- Carries the slide that trues a polishing machine's lap plate in place, within 0.015 mm.
- Datum: the machine's centreline and the rear face of the sheet that closes the column's front.
- Column side plates: inner faces 304 mm to each side, rear edges 214.6 behind the datum.
- Two upright ribs, 15.88 thick and centred 78 to each side, stand on the deck below. They can be cut to height.
- The slide stands on four hollow jacks with ball-seated feet of 22 diameter, 111 to each side, 28.1 and 198.1 behind the datum. The jacks correct its height and slope. M8 screws pass down through them and reach 14 below the feet.
- The feet stand 224 above the deck, 60 above the lap's face.
- The tool pushes back along its travel with 500 N, the rated thrust of its drive, at the lap's face.
- Mist of alkaline slurry is possible.
- One per machine, 40 a year.

Accuracy here comes from the jacks, which are set after a trial cut. The shelf therefore needs no machined seat; it only has to stay still. I make it from plain S235 plate, plasma-cut, drilled, tapped and welded in with the frame.

The tool's 500 N acts 60 mm below the feet and makes 30 N m. Over the 170 mm between front and rear jacks that is 176 N, added to one pair and taken from the other. The M8 screws hold the slide down against this, so their threads are in the shelf itself.

The plate is 19.05 mm thick. The screws engage for 14 mm, 1.75 diameters, and do not come out below.

It fills the column from side plate to side plate, 608 mm, and from the front sheet to the side plates' rear edges, 214.6 mm, so it can be welded along its ends. The ribs pass close under the jacks, whose centres lie only 25 mm outside the ribs' faces, so little of the plate is left to bend.

The part in CadQuery (millimetres):

```python
"""Shelf. The origin lies on the machine's centreline, level with the plate's top, at the front face of the column's front sheet: 1.9 before the brief's datum. y runs to the rear.
BACK, BAY and the y of BED_SCREWS are counted from the lap plate's axis."""

import cadquery as cq

BACK = 930
BAY = 610
SKIN = 1.9
TUBE = 76.2
SILL = 25.4
DECK_T = 19.05
FRAME_BACK = BACK - SKIN - SILL
WEB_X = 304
WEB_BACK = FRAME_BACK - TUBE
BED_SCREWS = [(x, y) for x in (-111, 111) for y in (640, 810)]

shelf = (
    cq.Workplane("XY", origin=(0, SKIN, -DECK_T))
    .box(2 * WEB_X, WEB_BACK - BAY - SKIN, DECK_T, centered=(True, False, False))
    .faces(">Z")
    .workplane(origin=(0, -BAY, 0))
    .pushPoints(BED_SCREWS)
    .hole(8)
)

result = shelf
```
